The main broom of a ride-on sweeper turns in a chamber under the deck, and this piece closes the chamber's rear against dust and thrown grit. It stands between two side walls whose inner faces are 712 mm apart, below a deck whose underside is 396 mm above the floor, and must stay at least 50 mm clear of the floor. On its front face it carries a 4 mm rubber flap under a 3 mm steel strip, held by M4 x 10 screws 73 mm above the floor, at 105 and 315 mm each side of the middle; the 280 mm broom comes within 33 mm of that face, and a 20 mm shaft turns with its axis 67 mm behind it. We need 300 a year.

This is a wall that carries little more than a flap, so a flat 3 mm plate of S235 is enough. It is 712 mm wide and runs from 65 to 396 mm above the floor, which fills the space between walls and deck, and its edges can be welded to all three. Welded in, it also ties the two walls together.

The broom leaves 33 mm in front, and the flap, strip and screw heads use about 9 of it. The plate has no flange that could reach toward broom or shaft.

The four flap holes are tapped M4 in the plate itself. The screws are 10 mm long and clamp 7 mm, so they use the plate's full 3 mm, about four threads. The lower edge lies 8 mm below the holes, which leaves 6 mm of metal under each. The plate is laser cut, and powder coated after welding with the threads masked.

The part in CadQuery (millimetres):

```python
"""Bulkhead, drawn lying flat: x runs across from the machine's middle, y is the height above the floor, and the front face is at z = 3."""

import cadquery as cq

SHEET = 3
PLATE = 4
DECK = 400
UNDER = DECK - PLATE
WALL_Y = 356
WALL_Z = 65
FLAP_Z = 73
FLAP_HOLES = {"rear": (-315, -105, 105, 315)}

t = SHEET
d = 4
points = [(y, FLAP_Z) for y in FLAP_HOLES["rear"]]

result = (
    cq.Workplane("XY")
    .moveTo(0, (WALL_Z + UNDER) / 2)
    .rect(2 * WALL_Y, UNDER - WALL_Z)
    .extrude(t)
    .cut(cq.Workplane("XY").pushPoints(points).circle(d / 2).extrude(t))
)
```
